A printer's cross beam runs on two rails, with a carriage at each end. A small stop beside each rail ends its forward travel before the print head strikes the frame.

- Datum: the axis of an M3 threaded hole in the deck, at the deck's top face.
- The rail's near side is 3 mm from this axis.
- The carriage passes over the axis with its underside 2 mm above the deck.
- Its front face must stop between 2 and 3.5 mm behind the axis.
- If the motors stall there, one stop may take the whole 150 N push.
- Indoor use, dry, up to 60 °C.
- Quantity: 400 a year.

A round stop needs no alignment when its screw is tightened, so this is a plain sleeve turned from bar. Stainless 303 cuts freely and needs no plating.

The outside diameter is 5.5 mm. The carriage therefore stops 2.75 mm from the axis, inside the allowed band, and the sleeve clears the rail by 0.25 mm.

At 4 mm high it overlaps the carriage by 2 mm. The screw's head is as wide as the sleeve and may take the push too. Even at the head's top, 7 mm up, 150 N makes a moment of 1,050 N mm. An M3 preload of 2,000 N keeps the sleeve's foot closed up to about 1,700 N mm.

The bore is 3.2 mm for the M3 screw, close enough to limit the shift in stop position. Both ends have 0.3 mm chamfers outside.

CAD program (FreeCAD, mm):

```python
"""Stop sleeve."""

import FreeCAD as App
import Part
from FreeCAD import Vector

STOP_SLEEVE_D = 5.5
STOP_SLEEVE_H = 4
POST_BORE = 3.2
SLEEVE_EDGE = 0.3

d = STOP_SLEEVE_D
bore = POST_BORE
length = STOP_SLEEVE_H

tube = Part.makeCylinder(d / 2, length)
tube = tube.makeChamfer(SLEEVE_EDGE, [e for e in tube.Edges if isinstance(e.Curve, Part.Circle)])
tube = tube.cut(Part.makeCylinder(bore / 2, length + 2, Vector(0, 0, -1)))

result = tube
Part.show(result)
```
